- Softens the end stop of a swinging gripper jaw, in both directions.
- It sits on a hardened steel pin, 2.5 mm across, that stands 3.5 mm out of a fixed plate. Nothing else may be needed to keep it there.
- The pin runs in an arc slot of the jaw's aluminium hub, 4.4 mm wide, on a radius of 7.8 mm. The buffer must not rub the slot's sides in normal travel.
- A cover passes 4 mm above the plate.
- Load: 249 N when the motor's full torque of 1.94 N m drives one jaw onto the stop; an estimated 290 N when the jaw slams shut.
- Light gear grease is near. Twenty a year.

A steel pin hitting an aluminium slot would dent it, so something tough and springy has to fill the space between. Polyurethane of 95 Shore A is stiff enough to stop the jaw in a short way, and resists grease.

Standard tube of 4 x 2.5 mm fits the space. It is drawn with a bore 0.02 mm under the pin's size, but the bore of such tube can vary by about 0.1 mm, so only tube that has to be pushed onto the pin will do. That needs no glue, and under the cover the buffer could rise by only 0.5 mm, too little to come off. It leaves 0.2 mm to each side of the slot. The wall is about 0.76 mm, which is all the cushion that the slot allows.

The length is 3.5 mm. It covers the whole free pin, so the slot never meets steel, and stays 0.5 mm under the cover. At twenty pieces a year, trying the tube on a pin and cutting lengths from it is all the work there is. How the wall lasts under repeated slams has to be tested.

CAD program (CadQuery, mm):

```python
"""Stop buffer. Cut from 4 x 2.5 polyurethane tube, 95 Shore A"""

import cadquery as cq

DOWEL_D = 2.5
PIN_PRESS = 0.02
DOWEL_SEAT = DOWEL_D - PIN_PRESS
BUFFER_D = 4
BUFFER_L = 3.5

result = (
    cq.Workplane("XY")
    .circle(BUFFER_D / 2)
    .circle(DOWEL_SEAT / 2)
    .extrude(BUFFER_L)
)
```
